Middle third of a servo case. Datum: case centre, z up from the underside, output towards +x; mm.
- Case 28.5 x 14.4, corners R1.3. Neighbouring shells meet it at z 8.3 and 17.5; 1.4 screws pass at x ±12.55, y ±5.5.
- Motor: 12 diameter, flats 10 apart facing ±x, axis x -7.1, front z 15, boss 4 x 0.6. Its 2.4 pinion reaches z 17 and meets an 11 wheel at x -0.8, z 15.95 to 16.75.
- Hardened 1.2 pins start at x -0.8, z 12.2 and x -7.1, z 18.2. From z 24.65 the top shell holds their upper ends, and the output gear's in a bearing. The second carries a bell gear, bore 4.8, open at z 17, resting at z 20.2.
- Potentiometer: 9 x 9 x 5, top z 15, axis x 7.1, with a 2 shaft upwards.
- Output gear: same axis, underside z 17.55, rests at z 20.8; 45 N down, 80 N sideways.
- Board: top z 3, held down near x 9.3.
- Lead grommet: pressed down at z 8.3 in the +x wall, into a 5.2 wide notch in the shell below.
- 100,000 a year.

All the gear centres depend on this piece, so one moulding holds the lower end of every axis; the top shell holds the upper ends of the pins and the output. PA6-GF30 is stiff enough for thin walls and presses well round pins. A 0.8 mm deck at z 15 divides it, cored from above and below.

- The output turns on a 3.8 mm collar with a 2.2 mm bore for the potentiometer's shaft. Ribs brace it to the side walls and two screw bosses. At 80 N over 3.8 x 2.55 mm it sees 8 MPa.
- A 4.4 mm hood covers the motor's pinion, open towards the wheel. It fits inside the bell and carries the outer pin.
- Pin sockets are 0.01 mm tight, 3.75 and 2 mm deep.
- A cross wall and two ribs stand 0.06 mm off the motor's flats at the deck.
- Four ribs grip the potentiometer, and two run on down to hold the board. A screw clamps one edge; a 0.7 mm hook catches the other. Bending 0.3 mm over 5.15 mm strains it 1.5 x 0.7 x 0.3 / 5.15² = 1.2%.

The model, in build123d:

```python
"""Middle shell."""

from math import atan2, degrees, hypot, radians, tan
from build123d import *

LENGTH, WIDTH, CORNER_R = 28.5, 14.4, 1.3
LOWER_SEAM = 8.3
UPPER_SEAM = 17.5
SEAM_BREAK = 0.1
EDGE_R = 0.2
DRAFT = 0.6
OUTPUT_X, LAST_CENTRES = 7.1, 7.9
FIRST_CENTRES = 6.3
MIDDLE_X = OUTPUT_X - LAST_CENTRES
MOTOR_X = MIDDLE_X - FIRST_CENTRES
PLAY = 0.12  # across the case's spigots and pockets
FIT = PLAY / 2
PRESS, PIN_PRESS = 0.02, 0.01  # interference of a press fit, and of a pin in its slender boss
END_PLAY, PASSING = 0.15, 0.1  # along a gear's axis; left beside a gear that has floated up
GAP = END_PLAY + PASSING
WALL = 1.0
RIB = 0.8
ROOT_R = 0.25
LEAD_IN, SMALL_LEAD_IN = 0.3, 0.15  # chamfers at seats, and at pin holes
LAP_INSET, LAP_H = 0.55, 0.5  # spigot and rebate at both seams
SCREW_INSET = 1.7
SCREW_HOLE_D = 1.65
PILOT_D = 1.2
CORNER_BOSS_R = 1.5
DECK_Z, DECK_T = 15.0, 0.8
DECK_TOP = DECK_Z + DECK_T
COLLAR_D, COLLAR_BORE, COLLAR_TOP, COLLAR_RIB_TOP = 3.8, 2.2, 20.8, 17.3  # journal and thrust face of the output
HOOD_D, HOOD_CEILING, HOOD_TOP, HOOD_BOSS_TOP = 4.4, 17.25, 18.6, 20.2  # over the motor's pinion
HOOD_FOOT_D, HOOD_FOOT_TOP = 6.0, 16.7
HOOD_CLEAR_D, CHAMBER_D = 11.5, 2.8  # room for the first wheel, and for the pinion
PIN_BOSS_D = 2.8
THRUST_H = 0.15
CRADLE_Z, CRADLE_RIB_Y = 9.6, 1.9  # lower end of the motor's wall and ribs
POT_RIB_X, POT_BOSS_D, POT_BOSS_FLAT = 2.2, 2.8, 0.15
POT_NIP = 0.05  # the boss ends short, so that the screw's head clamps the potentiometer
HOOK_W, HOOK_T, HOOK_BARB, HOOK_NOSE, HOOK_WINDOW = 3.0, 0.7, 0.3, 1.1, 1.0  # it bends by 1.2% at most as the potentiometer goes in
HOOK_ROOM = 0.15  # past the barb, so that it also closes on a tall potentiometer
SHUT_OFF = 3  # draft of the hook's sides, where the mould's halves shut on each other
PIN_D, PIN_TOP, MIDDLE_PIN_L, OUTER_PIN_L = 1.2, 26.2, 14, 8  # hardened dowel pins
MIDDLE_PIN_Z, OUTER_PIN_Z = PIN_TOP - MIDDLE_PIN_L, PIN_TOP - OUTER_PIN_L
FIRST_Z, FIRST_FACE = DECK_TOP + THRUST_H, 0.8
SECOND_Z, SECOND_FACE = FIRST_Z + FIRST_FACE + GAP, 1.1
THIRD_Z = SECOND_Z + SECOND_FACE + GAP
THIRD_PINION_H = 3.95
OUTPUT_FACE = 4.5
OUTPUT_Z = THIRD_Z + THIRD_PINION_H - GAP - OUTPUT_FACE
MOTOR_FLATS = 10
MOTOR_L = 12
MOTOR_BOSS_D = 4
POT_W = 9
POT_H = 5
POT_Z = DECK_Z - POT_H
POT_SCREW_X = OUTPUT_X - POT_W / 2 + POT_BOSS_FLAT - POT_BOSS_D / 2
HOOK_X, POST_X = OUTPUT_X + POT_W / 2, OUTPUT_X + POT_RIB_X
BOARD_TOP = DECK_Z - MOTOR_L
GROMMET_NECK_W = 5.2
SLOPE = tan(radians(DRAFT))
SCREW_X, SCREW_Y = LENGTH / 2 - SCREW_INSET, WIDTH / 2 - SCREW_INSET
SCREW_WAIST_Z = (LOWER_SEAM + UPPER_SEAM) / 2 + LAP_H
CORNERS = [(sx * SCREW_X, sy * SCREW_Y) for sx in (-1, 1) for sy in (-1, 1)]
GROMMET_X = LENGTH / 2 - WALL
UP, DOWN = (Align.CENTER, Align.CENTER, Align.MIN), (Align.CENTER, Align.CENTER, Align.MAX)


def level(z):
    return Plane.XY.offset(z)


def rims(part, z, d, x=0, y=0):
    """The round edges of diameter d about (x, y) at height z."""
    circles = part.edges().filter_by(GeomType.CIRCLE)
    return [e for e in circles if abs(e.radius - d / 2) < 0.01 and (e.arc_center - Vector(x, y, z)).length < 0.01]


def outline(z, inset=0.0):
    """The case's plan at height z, drawn in by inset all round."""
    with BuildSketch(level(z)) as plan:
        RectangleRounded(LENGTH - 2 * inset, WIDTH - 2 * inset, CORNER_R - inset)
    return plan.sketch


def room(mouth, floor, inset=WALL, boss_r=CORNER_BOSS_R):
    """A shell's hollow, drafted from its mouth to its floor, with a screw boss joined into each corner."""
    with BuildPart() as hollow:
        with BuildSketch(level(mouth)):
            Rectangle(LENGTH - 2 * inset, WIDTH - 2 * inset)
            with GridLocations(LENGTH, WIDTH, 2, 2):
                RectangleRounded(2 * (SCREW_INSET + boss_r), 2 * (SCREW_INSET + boss_r), boss_r, mode=Mode.SUBTRACT)
        extrude(amount=floor - mouth)
        draft(hollow.faces().filter_by(Plane.XY, reverse=True), level(mouth), DRAFT if floor > mouth else -DRAFT)
        fillet(hollow.edges().group_by(Axis.Z)[-1 if floor > mouth else 0], ROOT_R)
    return hollow.part


spigot_top, cradle_h = UPPER_SEAM + LAP_H, DECK_Z - CRADLE_Z
with BuildPart() as shell:
    # body, drafted down from the upper seam, with the spigot for the top shell
    extrude(outline(UPPER_SEAM), amount=LOWER_SEAM - UPPER_SEAM, taper=DRAFT)
    chamfer(shell.edges().group_by(Axis.Z)[0] + shell.edges().group_by(Axis.Z)[-1], SEAM_BREAK)
    extrude(outline(UPPER_SEAM, LAP_INSET), amount=LAP_H)
    chamfer(shell.edges().group_by(Axis.Z)[-1], SEAM_BREAK)

    # gear tray above the deck, motor room below it, and the rebate, which stops where the wall presses the grommet
    add(room(spigot_top, DECK_TOP), mode=Mode.SUBTRACT)
    add(room(LOWER_SEAM, DECK_Z), mode=Mode.SUBTRACT)
    with BuildPart(mode=Mode.SUBTRACT):
        extrude(outline(LOWER_SEAM, LAP_INSET - FIT), amount=LAP_H)
        with Locations((GROMMET_X, 0, LOWER_SEAM)):
            Box(2 * WALL, GROMMET_NECK_W - 2 * PASSING, LAP_H, align=UP, mode=Mode.SUBTRACT)

    # cross wall and two ribs that hold the motor by its flats
    flat = MOTOR_FLATS / 2 + FIT
    cradle_t = RIB + 2 * cradle_h * SLOPE
    with BuildSketch(level(DECK_Z)):
        with Locations((MOTOR_X + flat, 0)):
            Rectangle(cradle_t, WIDTH - WALL, align=(Align.MIN, Align.CENTER))
        with Locations((MOTOR_X - flat, CRADLE_RIB_Y), (MOTOR_X - flat, -CRADLE_RIB_Y)):
            Rectangle(LENGTH / 2 - WALL / 2 + MOTOR_X - flat, cradle_t, align=(Align.MAX, Align.CENTER))
    extrude(amount=-cradle_h, taper=DRAFT)

    # four ribs that grip the potentiometer; the outer two run on down as posts that hold the board
    grip, in_wall, seam_top = (POT_W - PRESS) / 2, (WIDTH - WALL) / 2, LOWER_SEAM + LAP_H
    mouth, post_y = grip + LEAD_IN, WIDTH / 2 - WALL - PLAY
    rib_end = [(mouth, POT_Z), (in_wall, POT_Z)]
    post_end = [(mouth, POT_Z), (mouth + (POT_Z - BOARD_TOP) * SLOPE, BOARD_TOP), (post_y - (seam_top - BOARD_TOP) * SLOPE, BOARD_TOP),
                (post_y, seam_top), (in_wall, seam_top)]
    for x, foot, end in ((OUTPUT_X - POT_RIB_X, POT_Z, rib_end), (POST_X, BOARD_TOP, post_end)):
        with BuildPart():
            with BuildSketch(Plane.YZ.offset(x)):
                Polygon((in_wall, DECK_Z), (grip, DECK_Z), (grip, POT_Z + 2 * LEAD_IN), *end, align=None)
                mirror(about=Plane.YZ)
            extrude(amount=WALL, both=True)
            with BuildSketch(level(foot)):
                with Locations((x, 0)):
                    Rectangle(RIB, WIDTH)
            extrude(amount=DECK_Z - foot, taper=-DRAFT, mode=Mode.INTERSECT)

    # the potentiometer's screw boss, flat where the body lies against it, and the middle pin's boss
    with BuildPart():
        with BuildSketch(level(DECK_Z)):
            with Locations((POT_SCREW_X, 0)):
                Circle(POT_BOSS_D / 2)
        extrude(amount=POT_NIP - POT_H, taper=DRAFT)
        with Locations((OUTPUT_X, 0, DECK_Z)):
            Box(POT_W, POT_W, POT_H, align=DOWN, mode=Mode.SUBTRACT)
    with BuildSketch(level(DECK_Z)):
        with Locations((POT_SCREW_X, 0)):
            Rectangle(POT_SCREW_X - MOTOR_X - flat - RIB / 2, PIN_D + 1.5 * RIB, align=(Align.MAX, Align.CENTER))
    extrude(amount=MIDDLE_PIN_Z - RIB - DECK_Z, taper=DRAFT)

    # hook that catches the potentiometer's far edge, and the window through which its barb is moulded
    root_x, catch_z, nose_z = HOOK_X + POT_H * SLOPE, POT_Z - HOOK_ROOM, POT_Z - HOOK_NOSE
    with BuildPart():
        with BuildSketch(Plane.XZ):
            Polygon((root_x, DECK_Z), (HOOK_X, catch_z), (HOOK_X - HOOK_BARB, catch_z), (HOOK_X - HOOK_BARB, catch_z - EDGE_R),
                    (HOOK_X + EDGE_R, nose_z), (root_x + HOOK_T - (DECK_Z - nose_z) * SLOPE, nose_z), (root_x + HOOK_T, DECK_Z), align=None)
        extrude(amount=HOOK_W, both=True)
        with BuildSketch(level(DECK_Z)):
            Rectangle(LENGTH, HOOK_W)
        extrude(amount=nose_z - DECK_Z, taper=SHUT_OFF, mode=Mode.INTERSECT)
    with Locations((root_x - HOOK_WINDOW / 2, 0, DECK_Z)):
        Box(HOOK_WINDOW, HOOK_W, DECK_T, align=UP, mode=Mode.SUBTRACT)

    # collar for the output gear, braced to the side walls and to two screw bosses
    with BuildSketch(level(DECK_TOP)):
        with Locations((OUTPUT_X, 0)):
            Rectangle(RIB, WIDTH - 2 * WALL)
        for side in (-1, 1):
            with Locations(Location((OUTPUT_X, 0), side * degrees(atan2(SCREW_Y, SCREW_X - OUTPUT_X)))):
                Rectangle(hypot(SCREW_Y, SCREW_X - OUTPUT_X), RIB, align=(Align.MIN, Align.CENTER))
    extrude(amount=COLLAR_RIB_TOP - DECK_TOP)
    with Locations((OUTPUT_X, 0, DECK_TOP)):
        Cone(COLLAR_D / 2 + (OUTPUT_Z - DECK_TOP) * SLOPE, COLLAR_D / 2, OUTPUT_Z - DECK_TOP, align=UP)
    with Locations((OUTPUT_X, 0, OUTPUT_Z)):
        Cylinder(COLLAR_D / 2, COLLAR_TOP - OUTPUT_Z, align=UP)
    chamfer(rims(shell, COLLAR_TOP, COLLAR_D, OUTPUT_X), SMALL_LEAD_IN)

    # hood over the pinion, open toward the first gear; it carries the outer pin
    for d, top in ((HOOD_FOOT_D, HOOD_FOOT_TOP), (HOOD_D, HOOD_TOP)):
        with BuildSketch(level(DECK_TOP)):
            with Locations((MOTOR_X, 0)):
                Circle(d / 2)
            with Locations((MIDDLE_X, 0)):
                Circle(HOOD_CLEAR_D / 2, mode=Mode.SUBTRACT)
        extrude(amount=top - DECK_TOP)
    with Locations((MOTOR_X, 0, HOOD_CEILING)):
        Cylinder(PIN_BOSS_D / 2, HOOD_BOSS_TOP - HOOD_CEILING, align=UP)
    with Locations((MIDDLE_X, 0, DECK_TOP)):
        Cylinder(PIN_BOSS_D / 2, THRUST_H, align=UP)

    # seat of the motor's boss, pinion chamber, bores, sockets that the pins are pressed into, and screw holes
    with Locations((MOTOR_X, 0, DECK_Z)):
        Cylinder(MOTOR_BOSS_D / 2, DECK_T, align=UP, mode=Mode.SUBTRACT)
        Cylinder(CHAMBER_D / 2, HOOD_CEILING - DECK_Z, align=UP, mode=Mode.SUBTRACT)
    chamfer(rims(shell, DECK_Z, MOTOR_BOSS_D, MOTOR_X), SMALL_LEAD_IN)
    with Locations((OUTPUT_X, 0, DECK_Z)):
        Cylinder(COLLAR_BORE / 2, COLLAR_TOP - DECK_Z, align=UP, mode=Mode.SUBTRACT)
    for x, floor, top in ((MIDDLE_X, MIDDLE_PIN_Z, FIRST_Z), (MOTOR_X, OUTER_PIN_Z, HOOD_BOSS_TOP)):
        with Locations((x, 0, floor)):
            Cylinder((PIN_D - PIN_PRESS) / 2, top - floor, align=UP, mode=Mode.SUBTRACT)
        chamfer(rims(shell, top, PIN_D - PIN_PRESS, x), SMALL_LEAD_IN)
    with Locations((POT_SCREW_X, 0, POT_Z)):
        Cylinder(PILOT_D / 2, POT_H, align=UP, mode=Mode.SUBTRACT)
    half_hole = spigot_top - SCREW_WAIST_Z
    with Locations(*[(x, y, SCREW_WAIST_Z) for x, y in CORNERS]):  # cored from both ends
        Cone(SCREW_HOLE_D / 2 - half_hole * SLOPE, SCREW_HOLE_D / 2, half_hole, align=UP, mode=Mode.SUBTRACT)
        Cone(SCREW_HOLE_D / 2, SCREW_HOLE_D / 2 - half_hole * SLOPE, half_hole, align=DOWN, mode=Mode.SUBTRACT)
    chamfer(rims(shell, DECK_Z, COLLAR_BORE, OUTPUT_X), LEAD_IN)
    chamfer(rims(shell, POT_Z + POT_NIP, PILOT_D, POT_SCREW_X), SMALL_LEAD_IN)

result = shell.part
```
